Quadcopter arms end in a motor pad that hits gravel first. This part protects the pad's tip and underside and is the aircraft's landing foot.

Datum: motor axis, u outward along the arm, v across, z up from the arm's underside, in mm.

- Pad 5 thick, edges chamfered 0.4. Half outline: (−14.6, 5.25), (−11, 10.3), (−5, 10.3), (−2.5, 8.9), (2.8, 8.9), (6.8, 11), (21, 0).
- Openings in the pad: a 7.5 hole at the axis, whose upper 3 mm must stay free for the shaft clip; and a diamond window (8.8, 0), (12.7, ±3.7), (17.3, 0), corner radius 1.8.
- Four M3 motor screws from below on a 16 or 19 circle, at 45°. Heads are 5.7 across and must tighten on the arm itself.
- The aircraft's lowest screw heads are at z = −4.65 and must clear the ground.
- Flying mass 0.75 kg on four guards.
- Fitted and removed by hand.
- 6,000 a year.

It must absorb knocks, stretch on by hand and repeat 6,000 times a year, so it is moulded in TPU.

A 2 mm sole covers the underside, and a foot reaches down 7 mm and a heel 6.5 mm, which leaves 2.35 mm under the lowest screw heads. Ahead of the arm's tip stands a bumper about 3 mm thick.

No screw may clamp the soft material, so three features hold the guard:

- a lip that hooks 0.8 mm over the pad's tip, with 45° ramps so that it rides on and off;
- a peg in the diamond window, 0.2 mm oversize on each side;
- a spigot in the shaft hole, 0.1 mm oversize on each side and only 1.8 mm high, clear of the shaft clip.

Four slots, 6 mm wide, let the motor screws' heads through to the arm. Cores from below hollow out the sole, foot, peg and spigot, so that the thick lumps sink less. On both sides of its core the foot is still about 4 mm thick, twice the sole, and may sink a little there; that mars its look, not its work. The sole's edge, its recess and the slots have 1° of draft.

CAD program (build123d, mm):

```python
"""Arm guard. Sole, heel and foot under the pad, and a bumper whose lip hooks over its tip. A peg and a spigot press into the pad's holes."""

import math
from build123d import *

FOOT_DROP = 7  # the guards' feet, below the arms
PAD_EDGE = [(-14.6, 5.25, 4), (-11, 10.3, 3), (-5, 10.3, 3), (-2.5, 8.9, 3), (2.8, 8.9, 3), (6.8, 11, 2.5)]
PAD_TIP = (21, 0, 1)
MOTOR_CIRCLES = (16, 19)  # motor base, four M3 on 16 or 19
SHAFT_HOLE = 7.5
TIP_WINDOW = [(8.8, 0, 1.8), (12.7, 3.7, 1.8), (17.3, 0, 1.8)]
DRAFT = 1
SOLE_T, SOLE_PROUD = 2, 0.5
GUARD_SKIN = 1.2  # what the cores from below leave of sole, foot, peg and spigot
SOLE_RECESS = (16.4, 15.4)
SOLE_HEEL = (-14.6, 5.25, 2)
HEAD_ROOM = 6  # the motor screws' heads pass through the sole and bear on the arm
BUMPER = [(14, 5.5, 0.5), (15.7, 7.9, 1.2), (25, 0, 2.8)]
BUMPER_H, BUMPER_LEAN = 6.4, 3.5
LIP = [(14.3, 5.2, 0), (16.3, 5.2, 0), (23, 0, 0.5)]
LIP_RAMPS = [(4.2, 0.65), (5.4, -1.3), (5.7, -1.3), (BUMPER_H, -0.2)]  # z, shift along u: hooks 0.8 over the arm's edge, at 45 degrees both ways
FOOT = [(0, [(8.5, 3.4, 1), *BUMPER[1:]]), (-5, [(13, 3.8, 1), (17.5, 5.8, 2), (24.8, 0, 2.8)]), (-FOOT_DROP, [(15.5, 3.6, 0.8), (19, 4.2, 1.5), (23.8, 0, 2.2)])]
FOOT_CORE = (19, 4.2)  # u of its round end, width
HEEL = (-12.4, 3.4, 10, 6.5, 7)  # u, length, width, depth, taper
PEG_H, PEG_LEAD, PEG_CORE = 2.5, 0.5, 3.6
PEG_GRIP = 0.2  # on each side
SPIGOT_H, SPIGOT_GRIP, SPIGOT_CORE = 1.8, 0.1, 5.2  # in the shaft hole, clear of the motor's circlip


def outline(corners, radius=0):
    """A face through the corners, each rounded with its own radius or else the one given."""
    if sum(a[0] * b[1] - b[0] * a[1] for a, b in zip(corners, corners[1:] + corners[:1])) < 0:
        corners = corners[::-1]
    with BuildSketch() as sketch:
        Polygon(*[c[:2] for c in corners], align=None)
        for x, y, *own in corners:
            if r := own[0] if own else radius:
                fillet(sketch.vertices().sort_by_distance((x, y, 0))[0], r)
    return sketch.sketch


def drafted(sketch, height, angle=DRAFT):
    """The sketch raised from z = 0 (or sunk, if height is negative), with walls that lean in (or out, if angle is negative)."""
    with BuildPart() as body:
        extrude(sketch, height)
        walls = body.faces().sort_by(Axis.Z)[1:-1]
        draft(walls, Plane.XY, angle if height > 0 else -angle)
    return body.part


def flipped(corners):
    return [(x, -y, *rest) for x, y, *rest in corners]


def whole(half):
    return half + [c for c in flipped(half)[::-1] if c[1]]


def motor_slots(width):
    near, far = (d / 2 for d in MOTOR_CIRCLES)
    with BuildSketch() as slots:
        with PolarLocations((near + far) / 2, 4, 45):
            SlotCenterToCenter(far - near, width)
    return slots.sketch


GUARD_CORES = [(TIP_WINDOW[1][0], PEG_CORE, PEG_H - GUARD_SKIN), (0, SPIGOT_CORE, SPIGOT_H - GUARD_SKIN)]  # u, diameter, top

u, length, width, depth, taper = HEEL
lean = math.radians(BUMPER_LEAN)
with BuildSketch() as sole:
    add(outline(whole([SOLE_HEEL, *PAD_EDGE[1:], PAD_TIP])))
    offset(amount=SOLE_PROUD)
with BuildSketch() as peg:
    add(outline(whole(TIP_WINDOW)))
    offset(amount=PEG_GRIP)
with BuildSketch() as recess:
    Rectangle(*SOLE_RECESS)
    with Locations((FOOT_CORE[0] / 2, 0)):
        SlotCenterToCenter(*FOOT_CORE)
with BuildPart() as guard:
    add(drafted(sole.sketch, -SOLE_T))
    loft([Plane.XY.offset(z) * outline(whole(half)) for z, half in FOOT])
    with BuildSketch():
        with Locations((u, 0)):
            RectangleRounded(length, width, 1.2)
    extrude(amount=-depth, taper=taper)
    extrude(outline(whole(BUMPER) + [PAD_TIP]), BUMPER_H / math.cos(lean), dir=(math.sin(lean), 0, math.cos(lean)))
    loft([Pos(shift, 0, z) * outline(whole(LIP) + [(*PAD_TIP[:2], 0.5)]) for z, shift in LIP_RAMPS], ruled=True)
    extrude(peg.sketch, PEG_H)
    Cylinder(SHAFT_HOLE / 2 + SPIGOT_GRIP, SPIGOT_H, align=(Align.CENTER, Align.CENTER, Align.MIN))
    for top in (PEG_H, SPIGOT_H):
        chamfer(guard.edges().filter_by_position(Axis.Z, top - 0.01, top + 0.01).filter_by(Plane.XY), PEG_LEAD)
    add(Pos(0, 0, -GUARD_SKIN) * drafted(recess.sketch, -FOOT_DROP, -DRAFT), mode=Mode.SUBTRACT)
    for at, d, top in GUARD_CORES:
        with Locations((at, 0, top)):
            Cylinder(d / 2, top + SOLE_T, align=(Align.CENTER, Align.CENTER, Align.MAX), mode=Mode.SUBTRACT)
    for slot in motor_slots(HEAD_ROOM).faces():
        add(drafted(slot, -FOOT_DROP, -DRAFT), mode=Mode.SUBTRACT)

result = guard.part
```
